This piece closes the underside of a welded box girder and rests on a column. Measure x from the column's centre, and y from the girder's middle.

- The box is 300 mm wide. Its end plates stand at x = -1,600 and 960, and its two 10 mm webs stand flush with the long edges.
- The column's head is 600 mm long and 25 mm thick, with eight 22 mm holes for M20 x 45 bolts at x = ±200 and ±260, y = ±55. The bolts come from below; the box above is closed.
- Four cables up to 20 mm thick rise through a 140 mm hole in the middle of the head, then turn along the girder toward -x. A fitter must be able to reach that bend by hand.
- Bending puts up to 130 kN along the piece at its front end, and 48 kN at the column.
- Four are made a year.

The closed box leaves no room for nuts, so the plate is tapped for the column's bolts. Less the head's 25 mm, an M20 x 45 bolt has 20 mm left, and the 20 mm plate uses all of it. It is S355, laser-cut to 2,560 x 300 mm, and tapped after welding so that the eight threads still match the head.

A 140 mm hole continues the column's cable way. For the fitter's hand there is a window of 200 x 120 mm with 30 mm corners, 420 mm from the column on the side to which the cables turn. That clears the column's head by 20 mm: the head ends at 300 and the window starts at 320.

The openings cost little strength. At the column 48,000 N over 160 x 20 mm is 15 MPa, and at the full front end 130,000 N over 300 x 20 mm is 22 MPa.

The model, in CadQuery:

```python
"""Rear bottom flange. Here x runs from the plant's front column: the column that this piece rests on, the brief's x = 0, stands at x = 7500."""

import cadquery as cq


def grid(across, up, centre=(0, 0)):
    return [(centre[0] + u * across / 2, centre[1] + v * up / 2) for u in (-1, 1) for v in (-1, 1)]


COLUMN_X = (0, 7500)
CABLE_WAY = 140
RUNWAY_X = (-975, 8485)
SPLICE_X = 5880
RUNWAY_W = 300
FLANGE_T = 20
SPLICE_T = 20
CAP_T = 25
REAR_RUN = (SPLICE_X + SPLICE_T, RUNWAY_X[1] - CAP_T)
REACH_HOLE = (200, 120, 30)  # hand holes in the underside, at each bend of the cables
REACH_OUT = 420  # from a column

run = REAR_RUN
column = (COLUMN_X[1], 0)

bolts = grid(400, 110, column) + grid(520, 110, column)

length, width, radius = REACH_HOLE
hand_hole = (
    cq.Workplane("XY")
    .box(length, width, 2 * FLANGE_T)
    .edges("|Z")
    .fillet(radius)
    .translate((COLUMN_X[1] - REACH_OUT, 0, 0))
)

result = (
    cq.Workplane("XY")
    .box(run[1] - run[0], RUNWAY_W, FLANGE_T)
    .translate(((run[0] + run[1]) / 2, 0, 0))
    .faces(">Z")
    .workplane(origin=(0, 0, 0))
    .pushPoints(bolts)
    .hole(20)
    .faces(">Z")
    .workplane(origin=(0, 0, 0))
    .pushPoints([column])
    .hole(CABLE_WAY)
    .cut(hand_hole)
)
```
